A rover's battery lies in a low tray under a shallow cover. This part closes one long side between them, and keeps sand and fingers away from the terminals. Heights run from the tray's underside, lengths from its front.

- Tray: 463 mm long. Its side lip stands 30 mm high and has M3 nuts at 25 and 400.5 mm, at a height of 21 mm. This part lies against the lip's outside. The lip stops 2 mm short of the tray's front and rear, and the tray's end walls, 110.5 mm high, stop 2 mm short of the plane of the lip's outside.
- Cover: its top's underside is at 111 mm, and its skirt reaches down to 96 mm outside this part. M3 screws come through the skirt at the same two lengths, at a height of 102 mm, and need threads here.
- The skirt leaves 1 mm between itself and the lip's plane.
- The battery is held elsewhere, more than 50 mm inside this part, so there is no load beyond a hand's push.
- Two a year.

The gap under the skirt sets the thickness: 1 mm. With so little load a flat sheet is enough. The lip backs its lower edge, but the skirt lies outside the upper one and holds it only at two screws, 375.5 mm apart. A push between them takes up at most 0.8 mm of play in the screws' holes, and so bows the sheet in by about √(0.8 × 375.5 / 2) = 12 mm before it pulls taut, well clear of the battery. It is laser cut from 5052, with no fold.

The panel is 463 mm long and runs from 14 to 109.5 mm in height. The lower edge overlaps the lip by 16 mm, and the upper edge stops 1.5 mm short of the cover's top, so the cover always seats on its own screws and not on this panel.

Two holes of 3.4 mm at 21 mm height let the tray's screws through. The two at 102 mm are 4.2 mm, for pressed-in M3 nuts, because 1 mm of sheet would hold only two turns of thread. The nuts stay with the panel when the cover comes off.

The bare sheet wouldn't keep sand out at its ends: the tray's end walls stop 2 mm short of its inner face, which leaves a slit 2 mm wide from the lip's top to the panel's upper edge. So each end gets a strip of self-adhesive EPDM foam inside, 10 mm wide, 3 mm thick and 81 mm long. It lies flush with the panel's end, where the wall's edge squeezes it to 2 mm. It runs from 30.5 to 111.5 mm in height, so the cover presses on its upper end and the foam fills the 1.5 mm over the panel there too. Below it, the tray's corner between lip and wall is open. Once the panel is screwed on, a bead of neutral-cure silicone fills that corner from outside, from the tray's floor up to the foam. To take the panel off, the bead is cut with a knife.

The part in CadQuery (millimetres):

```python
"""Battery side. x runs rearward, with the tray's front at x = 85, and y is the height from the tray's underside."""

import cadquery as cq

CLEAR = {3: 3.4, 4: 4.5, 5: 5.5, 6: 6.6}
CLINCH_HOLE = {3: 4.2, 4: 5.4}
FRAME_TOP = 718
RAIL_T = 10
LOW_DECK = FRAME_TOP + RAIL_T
CASE_T = 1
CASE_SCREW_Z = 21
CASE_SCREW_IN = 25
BATTERY_CASE = (350, 85, 548, LOW_DECK, 112, 14)
LID_SCREW_Z = 102


def cover_screws(case, z=CASE_SCREW_Z):
    return [(case[1] + CASE_SCREW_IN, z), (case[2] - 2.5 * CASE_SCREW_IN, z)]


_, front, rear, _, height, low = BATTERY_CASE
side = cq.Workplane("XY", origin=(front, low, 0)).box(
    rear - front, height - 2.5 * CASE_T - low, CASE_T, centered=False
)  # a foam strip goes on inside at each end, from y = 30.5 to 111.5
for z, hole in ((CASE_SCREW_Z, CLEAR[3]), (LID_SCREW_Z, CLINCH_HOLE[3])):
    side = (
        side.faces(">Z")
        .workplane(origin=(0, 0, 0))
        .pushPoints(cover_screws(BATTERY_CASE, z))
        .hole(hole)
    )

result = side
```
